Wheel centre for a hobby robot car, pushed on by hand and pulled off for service. Datum: the middle of the wheel's width; "inboard" is toward the car.

- Shaft: plastic, 5.4 mm round (±0.04), flats 3.6 mm apart and 7.9 mm long. Its shoulder lies 17.5 mm inboard.
- Tyre: rubber, 65 × 26 mm, 47.4 mm bore before stretching. Two beads, each 2.2 mm thick, have their inner faces 17.6 mm apart. Outside each is a rebate 1.3 mm wide and 50.8 mm across. It must hold without glue.
- Screw heads reach to 13.2 mm inboard, out to a radius of 25 mm. A peg reaches to 16.6 mm inboard, from 9.2 mm radius outward.
- 7.4 N on the wheel, up to 5.2 N of side scrub at the floor, 78 N mm at stall.
- The outer face is on show and should look like a car wheel.
- 80,000 a year; at most two side parts in the tool.

Tyre and shaft fix both ends of this part; between them it needs little material. It is injection-moulded in ABS, which is tough and gives a good show face.

The barrel is 48.6 mm outside, so the tyre stretches by 2.5%. Flanges of 52 mm and low ridges of 50.4 mm hold each bead between them. The flanges undercut the mould, so two slides form the seat. The rim is 24.6 mm wide and clears the screw heads by 0.9 mm.

Five domed spokes, open at the back and each with a 1.1 mm rib, join barrel and hub. A dish with a cap and five mock nuts finishes the face.

The hub is 11.4 mm across and clears the peg. Its socket is 8.4 mm deep, so the hub seats on the shoulder before the shaft bottoms. It is 0.05 mm loose, and two crush ribs 5.30 mm apart grip the shaft. I estimate 45 N to push it on, to be tested.

The part in build123d (millimetres):

```python
"""Rim."""

import math
from build123d import *

UP = (Align.CENTER, Align.CENTER, Align.MIN)
DRAFT = 1  # degrees, on moulded walls
FINE_DRAFT = 0.6  # degrees, on the barrel's bore, hub and ribs
LEAD_IN = 0.3
SHAFT_D = 5.4
SHAFT_AF = 3.6
WHEEL_FIT = (0.05, 0.1)
CRUSH_RIB_W = 0.5
WHEEL_W = 26
RIM_D, RIM_W, RIM_BORE = 52, 24.6, 45.8
RIM_SEAT_D, FLANGE_T = 48.6, 1.3
LIP_D, LIP_STEP, RIM_CORNER_R = 48.4, 0.5, 0.4
LEAN = 0.2  # draft of the show face's short walls
RIDGE_D, RIDGE_W = 50.4, 1.2  # keeps each bead against its flange
RING_BORE, RING_Z = 42, (7, 8.5)
SPOKES, SPOKE_TIP_W, SPOKE_TAPER, SPOKE_ROOT_R = 5, 5.6, 14, 4.5
SPOKE_TOP, SPOKE_TIP_TOP, SPOKE_WALL, SPOKE_SKIRT = 12, 10.8, 1.5, 1.1
DISH_BACK_D = 15.8
DISH_D, DISH_FLOOR_D, DISH_Z = 17, 13.6, 6.2
HUB_CAP_D, HUB_CAP_Z, HUB_CAP_T = 9.5, 11, 2
STUD_D, STUD_H, STUD_CIRCLE = 1.3, 1.2, 11.6
HUB_D, HUB_PROUD, SOCKET_L = 11.4, 4.5, 8.4
HUB_END = -WHEEL_W / 2 - HUB_PROUD
RIB_T, RIB_Z, RIB_HEEL_R, RIB_HEEL_Z = 1.1, 5.2, 20, 0.5
PIP_D, PIP_R, PIP_Z = 2.2, 18.5, 5
BEAD_T = 2.2


def slope(degrees):
    return math.tan(math.radians(degrees))


def corners_at(sketch, *points):
    return [sketch.vertices().sort_by_distance(Vector(point))[0] for point in points]


def flatted(diameter, across_flats):
    """A circle with two flats, which face +y and -y."""
    with BuildSketch() as section:
        Circle(diameter / 2)
        Rectangle(diameter + 1, across_flats, mode=Mode.INTERSECT)
    return section.sketch


def push_socket(diameter, play, crush):
    """A socket for the flatted shaft, with a crush rib on each round side."""
    bore = flatted(diameter + play, SHAFT_AF + play)
    with BuildSketch() as socket:
        add(bore)
        Rectangle(2 * diameter, CRUSH_RIB_W, mode=Mode.SUBTRACT)
        add(flatted(diameter - crush, CRUSH_RIB_W))
    return socket.sketch


def core_pin(diameter, tip, root):
    """The room of a drafted pin along z, which has this diameter at its tip."""
    way = Plane(origin=(0, 0, tip), z_dir=(0, 0, root - tip))
    return Solid.make_cone(diameter / 2, diameter / 2 + abs(root - tip) * slope(FINE_DRAFT), abs(root - tip), way)


def spoke_window(grow=0):
    """The opening between two spokes, about +x; grow widens it all round."""
    between = math.radians(180 / SPOKES)
    side = between + math.radians(SPOKE_TAPER)
    reach = math.asin(SPOKE_TIP_W / RING_BORE)
    x, y = RING_BORE / 2 * math.cos(between - reach), RING_BORE / 2 * math.sin(between - reach)
    apex = x - y / math.tan(side) - grow / math.sin(side)
    with BuildSketch() as window:
        Polygon((apex, 0), (apex + RIM_D, -RIM_D * math.tan(side)), (apex + RIM_D, RIM_D * math.tan(side)), align=None)
        fillet(window.vertices().sort_by(Axis.X)[0], SPOKE_ROOT_R + grow)
    return window.sketch


def spoke_star():
    """Five domed spokes, open at the back between two skirts."""
    ring, back = RING_BORE / 2, RING_Z[0]
    windows = [Plane.XY.offset(back).rotated((0, 0, (k + 0.5) * 360 / SPOKES)) for k in range(SPOKES)]
    opening, skirt = spoke_window(), spoke_window(SPOKE_SKIRT)
    with BuildPart() as hollow:
        with BuildSketch(Plane.XZ):
            reach, roof = ring - SPOKE_WALL, SPOKE_TOP - SPOKE_WALL
            Polygon((0, back), (reach, back), (reach - LEAN, SPOKE_TIP_TOP - SPOKE_WALL), (DISH_D / 2, roof), (0, roof), align=None)
        revolve(axis=Axis.Z)
        for plane in windows:
            extrude(plane * skirt, RIM_W / 2, taper=-DRAFT, mode=Mode.SUBTRACT)
    with BuildPart() as star:
        with BuildSketch(Plane.XZ) as dome:
            with BuildLine():
                top = TangentArc((DISH_D / 2, SPOKE_TOP), (ring - LEAN, SPOKE_TIP_TOP), tangent=(1, 0))
                Polyline(top @ 1, (ring + LEAN, back), (0, back), (0, SPOKE_TOP), top @ 0)
            make_face()
            fillet(corners_at(dome, top @ 1), SPOKE_WALL)
        revolve(axis=Axis.Z)
        for plane in windows:
            extrude(plane * opening, RIM_W / 2, taper=-DRAFT, mode=Mode.SUBTRACT)
        flanks = [face for face in star.faces() if 0 < face.normal_at().Z < slope(2 * DRAFT)]
        fillet([edge for face in flanks for edge in face.edges() if edge.bounding_box().min.Z > RING_Z[1]], RIM_CORNER_R)
        add(hollow.part, mode=Mode.SUBTRACT)
    return star.part


def spoke_rib():
    """Behind each spoke, from the dish to the barrel, with a pad for an ejector pin."""
    barrel, ring, under_tip = (RIM_BORE + RIM_SEAT_D) / 4, sum(RING_Z) / 2, SPOKE_TIP_TOP - SPOKE_SKIRT
    with BuildPart() as rib:
        with BuildSketch(Plane.XZ):
            Polygon((DISH_FLOOR_D / 2, RIB_Z), (RIB_HEEL_R, RIB_Z), (barrel, RIB_HEEL_Z), (barrel, ring), (RIB_HEEL_R, ring),
                    (RIB_HEEL_R, under_tip), (DISH_D / 2, SPOKE_TOP - SPOKE_SKIRT), align=None)
        extrude(amount=RIB_T / 2, both=True)
        draft(rib.faces().filter_by(Axis.Y), Plane.XY.offset(RIB_Z), -FINE_DRAFT)
        with Locations((PIP_R, 0)):
            add(core_pin(PIP_D, PIP_Z, under_tip))
    return rib.part


edge, bore, seat, ring = RIM_W / 2, RIM_BORE / 2, RIM_SEAT_D / 2, RING_BORE / 2
star, rib, socket = spoke_star(), spoke_rib(), push_socket(SHAFT_D, *WHEEL_FIT)
mouth, core = flatted(SHAFT_D + 2 * LEAD_IN, SHAFT_AF + 2 * LEAD_IN), flatted(SHAFT_D - LEAD_IN, SHAFT_AF)
with BuildPart() as rim:
    with BuildSketch(Plane.XZ) as barrel:  # two flanges, two bead ridges, and the ring that the spokes end on
        bead = edge - FLANGE_T
        ridge = bead - BEAD_T
        outside = [(seat, ridge - RIDGE_W), (RIDGE_D / 2, ridge - RIDGE_W), (RIDGE_D / 2, ridge), (seat, ridge), (seat, bead), (RIM_D / 2, bead), (RIM_D / 2, edge),
                   (LIP_D / 2, edge), (LIP_D / 2 - LIP_STEP, edge - LIP_STEP)]
        roots = (bore - LEAN, RING_Z[1]), (bore - (edge + RING_Z[0]) * slope(FINE_DRAFT), RING_Z[0])
        inside = [(bore + LEAN, edge - LIP_STEP), roots[0], (ring, RING_Z[1]), (ring, RING_Z[0]), roots[1], (bore, LIP_STEP - edge)]
        Polygon(*[(r, -z) for r, z in reversed(outside)], *outside, *inside, align=None)
        fillet(corners_at(barrel, *roots, (RIM_D / 2, edge), (RIM_D / 2, -edge)), RIM_CORNER_R)
    revolve(axis=Axis.Z)
    add(star)

    with BuildSketch(Plane.XZ) as hub:  # the hub and the back of the dish
        back, top = DISH_Z - SPOKE_WALL, SPOKE_TOP - SPOKE_SKIRT
        root = HUB_D / 2 + (back - HUB_END) * slope(FINE_DRAFT), back
        Polygon((0, HUB_END), (HUB_D / 2, HUB_END), root, (DISH_BACK_D / 2, back), (DISH_D / 2 + SPOKE_SKIRT, top), (0, top), align=None)
        fillet(corners_at(hub, root, (HUB_D / 2, HUB_END)), RIM_CORNER_R)
    revolve(axis=Axis.Z)
    with PolarLocations(0, SPOKES):
        add(rib)

    with BuildSketch(Plane.XZ) as dish:  # round the hub cap, with five mock wheel nuts
        cap_edge = HUB_CAP_D / 2 - LEAN, HUB_CAP_Z
        Polygon((0, HUB_CAP_Z), cap_edge, (HUB_CAP_D / 2, DISH_Z), (DISH_FLOOR_D / 2, DISH_Z), (DISH_D / 2, SPOKE_TOP), (DISH_D / 2, edge), (0, edge), align=None)
        fillet(corners_at(dish, cap_edge), 2 * RIM_CORNER_R)
    revolve(axis=Axis.Z, mode=Mode.SUBTRACT)
    with Locations((0, 0, DISH_Z)):
        with PolarLocations(STUD_CIRCLE / 2, SPOKES):
            Cylinder(STUD_D / 2, STUD_H, align=UP)

    grip_end = HUB_END + SOCKET_L  # socket for the TT shaft; its core goes on to hollow the hub
    extrude(Plane.XY.offset(HUB_END) * socket, SOCKET_L, mode=Mode.SUBTRACT)
    extrude(Plane.XY.offset(grip_end) * core, HUB_CAP_Z - HUB_CAP_T - grip_end, taper=FINE_DRAFT, mode=Mode.SUBTRACT)
    extrude(Plane.XY.offset(HUB_END) * mouth, 2 * LEAD_IN, taper=45, mode=Mode.SUBTRACT)

result = rim.part
```
